At the undriven end of a linear stage, a block must hold the screw's floating bearing and the end buffer. Measure heights from the machine bed and lengths inward from the frame's end face. The frame offers seats at 31 between shoulders at ±42.5, M4 threads at ±35, 6 in, and a trough ±26 wide with its floor at 8. The axis is at 37. The bearing, 10 × 26 × 8, reaches from 1 outside the end face to 7 in, and must be free to slide 1 mm inward. The buffer ring, 32 × 24 × 6, ends at 15 and may be squashed to 12 by a 3 kN blow. Grease nipples at ±35, 49.5 high, then reach to about 11.5. An end plate lies flush outside, with M4 screws at (±22, 57) and 4 mm dowels at (±11, 67). A cover rests at 74, with M3 screws at ±22, 6 in. The block must shift sideways to meet the screw's line. 500 a year, indoors.

The squashed buffer leaves exactly 12 mm, so the block is 12 mm thick, milled from 6061-T6 plate. Feet and bearing seat are cut in one set-up, because their distance sets the screw's height.

The 26 mm seat is 8 deep from the outer face. The bearing fills 7 of that, which leaves the 1 mm of slide. The buffer's pocket is 3 deep from the other side. Only a 1 mm lip remains between them at the 24 mm bore, but most of the buffer's face lies outside the bearing seat, on 9 mm of solid metal.

The ears stop at 45, below the grease nipples, while a 54 mm wide tower rises between them to carry the cover at 74. The ears end 0.3 mm short of each shoulder and have 4.5 mm holes for M4, so the block can move 0.25 mm either way before it is tightened. The tie threads go right through; the dowels are pressed 6 deep.

The model, in OpenSCAD:

```openscad
// Idle support.

$fn = 96;
eps = 0.01;

PITCH_M3 = 0.5;
CLEARANCE_M4 = 4.5;
COUNTERBORE_M4 = 8;
LEAD_IN = 0.5;
EDGE_BREAK = 0.3;
REAM_STOCK = 0.2;
REAM_ROOM = 0.6;
AXIS_Z = 37;
SEAT_Z = 31;
RAIL_W = 15;
RAIL_Y = 35;
DATUM_Y = RAIL_Y + RAIL_W / 2;
NUT_D = 32;
WIPER_D = 24;
SUPPORT_T = 12;
TOWER_Y = 27;
TOWER_Z = 74;
EAR_Z = 45;
EAR_CBORE = 5;
BELLY_Y = 22;
BELLY_Z = 12;
EAR_PLAY = 0.3;  // a side, between the frame's shoulders: the block finds the screw's line before it is bolted
TIE = [22, 57];  // M4 from the end plate into this block
DOWEL = [11, 67];
DOWEL_D = 4;
DOWEL_L = 10;
DOWEL_OUT = 4;
DOWEL_PRESS = [DOWEL_D - 0.03, DOWEL_L - DOWEL_OUT];  // diameter, depth
BUFFER_D = NUT_D;
BUFFER_BORE = WIPER_D;
BUFFER_RECESS = 3;
BUFFER_SEAT = BUFFER_D + 0.4;
FLOAT_D = 26;
FLOAT_SEAT = 8;
COVER_SCREW_Y = 22;
COVER_THREAD = 9;
SIDES = [-1, 1];

function unit(v) = v / norm(v);

// The points of a square corner p between its neighbours a and b, rounded to radius r.
function rounded(a, p, b, r) =
    let (u = unit(a - p), v = unit(b - p), steps = $fn / 4)
    [for (i = [0 : steps])
        let (t = 90 * i / steps)
        p + r * (u + v - v * cos(t) - u * sin(t))];

// An outline from the corners [x, y, radius] of its right half, from the bottom up.
module symmetric(half) {
    n = len(half);
    corners = concat(half, [for (i = [n - 1 : -1 : 0]) [-half[i][0], half[i][1], half[i][2]]]);
    points = [for (c = corners) [c[0], c[1]]];
    m = len(points);
    polygon([for (i = [0 : m - 1])
        each corners[i][2] > 0
            ? rounded(points[(i + m - 1) % m], points[i], points[(i + 1) % m], corners[i][2])
            : [points[i]]]);
}

module pair(place, z) {
    for (side = SIDES)
        translate([side * place[0], place[1], z])
            children();
}

// A hole down from the origin, with a chamfer at its mouth.
module bore(diameter, depth, lead_in = 0) {
    translate([0, 0, -depth])
        cylinder(d = diameter, h = depth + eps);
    if (lead_in > 0)
        translate([0, 0, -lead_in])
            cylinder(r1 = diameter / 2, r2 = diameter / 2 + lead_in + eps, h = lead_in + eps);
}

function tap_drill_depth(pitch, thread) = thread + 3 * pitch;

module blind_thread(size, pitch, thread) {
    bore(size, thread);
    bore(size - pitch, tap_drill_depth(pitch, thread));
}

module reamed(diameter, depth) {
    bore(diameter, depth, EDGE_BREAK);
    bore(round(diameter) - REAM_STOCK, depth + REAM_ROOM);
}

module support_outline() {
    ear = DATUM_Y - EAR_PLAY;
    symmetric([
        [BELLY_Y, BELLY_Z, 8],
        [BELLY_Y, SEAT_Z, 3.5],
        [ear - LEAD_IN, SEAT_Z, 0],
        [ear, SEAT_Z + LEAD_IN, 0],
        [ear, EAR_Z, 1],
        [TOWER_Y, EAR_Z, 3.5],
        [TOWER_Y, TOWER_Z, 2]
    ]);
}

// The block before its bearing seat and buffer pocket are cut.
//
// Y is the height above the machine bed; Z runs outward, from the inner face at 0 to the frame's end face at 12.
module support() {
    difference() {
        linear_extrude(SUPPORT_T)
            support_outline();
        pair([RAIL_Y, EAR_Z], SUPPORT_T / 2)
            rotate([-90, 0, 0]) {
                bore(CLEARANCE_M4, EAR_Z - SEAT_Z + eps);
                bore(COUNTERBORE_M4, EAR_CBORE);
            }
        pair([COVER_SCREW_Y, TOWER_Z], SUPPORT_T / 2)
            rotate([-90, 0, 0])
                blind_thread(3, PITCH_M3, COVER_THREAD);
        pair(TIE, SUPPORT_T)
            bore(4, SUPPORT_T + eps);
        pair(DOWEL, SUPPORT_T)
            reamed(DOWEL_PRESS[0], DOWEL_PRESS[1]);
    }
}

difference() {
    support();
    translate([0, AXIS_Z, SUPPORT_T]) {
        bore(FLOAT_D, FLOAT_SEAT, LEAD_IN);  // H7: the 6000 bearing floats in it
        bore(BUFFER_BORE, SUPPORT_T + eps);
    }
    translate([0, AXIS_Z, 0])
        rotate([180, 0, 0])
            bore(BUFFER_SEAT, BUFFER_RECESS, EDGE_BREAK);
}
```
